Design the piston rod of a knee cylinder that only pushes. Ten a year.

Lengths count from the pin at the barrel's closed end.

- The rod's end fitting has its own pin, which moves between 217.5 and 357.3 mm. Its seat for the rod is 16 mm short of that pin, with an M6 thread 10 mm deep.
- The piston is 11 mm thick, with an M6 thread. Its rod side has a 6.2 mm counterbore, 3 mm deep, for a 4.5 × 1 mm sealing ring. The counterbore's first 0.8 mm flares outward.
- The piston may not go below 32 mm, nor its upper face above 186.5 mm.
- The gland guides the rod in a 9.52 mm bore, under a wiper that is pushed over the fitting's end.
- Thrust: 2.3 kN working, 3.2 kN at most.
- The rod is exposed to dust and damp air.

Fully bent, the rod can be at most 217.5 − 16 − 43 = 158.5 mm between its shoulders. Fully straight, it needs at least 357.3 − 16 − 186.5 = 154.8 mm. I take 157.5.

Hardened shaft steel, ground and hard-chromed to 9.48 mm, runs in the guide with 0.04 mm of play and resists scratches and rust. Even if the whole 357 mm between pins were this thin, it would buckle only at 6.3 kN, about twice the highest thrust.

A turned M6 stud at each end keeps the joints slim. Thrust passes through the square shoulders, not the threads: about 34 mm² at the fitting's end, 94 MPa at the highest thrust.

At the piston's end, a 2 mm undercut holds the sealing ring. A plain 1 mm land between it and the shoulder keeps the ring beyond the counterbore's flare, where it would lose its squeeze. The other end has a chamfer 0.6 mm long to lead into the wiper.

The part in FreeCAD (millimetres):

```python
"""Knee rod. z = 0 is the shoulder that the piston seats on, and z rises toward the end fitting."""

import FreeCAD as App
import Part
from FreeCAD import Vector

PLAY = 0.04
CYLINDER = {
    "Knee": dict(stud=6, rod=157.5),
}
ROD, ROD_STUD, UNDERCUT = 9.52, 9, 2  # the rods are 3/8 inch
STUD_LAND = 1  # the land keeps the ring past the piston's lead-in


def half_section(outside):
    """The section of a turned piece from (diameter, z), rising along z."""
    points = [Vector(d / 2, 0, z) for d, z in outside]
    points += [Vector(0, 0, outside[-1][1]), Vector(0, 0, outside[0][1])]
    return Part.Face(Part.makePolygon(points + points[:1]))


def rod_profile(size):
    """The piston seats on a square shoulder; the other end leads into the wiper."""
    thread, root, top = size["stud"], size["stud"] - 1.4, size["rod"]
    stud = [(root, -ROD_STUD), (thread, 0.7 - ROD_STUD), (thread, -UNDERCUT), (root, -UNDERCUT), (root, 0)]
    shaft = [(thread, -STUD_LAND), (thread, 0), (ROD - PLAY, 0), (ROD - PLAY, top - 0.6), (ROD - 0.6, top)]
    return [(d, z - STUD_LAND) for d, z in stud] + shaft + [(d, top - z) for d, z in reversed(stud)]


def turned(outside):
    return half_section(outside).revolve(Vector(0, 0, 0), Vector(0, 0, 1), 360)


result = turned(rod_profile(CYLINDER["Knee"]))
Part.show(result)
```
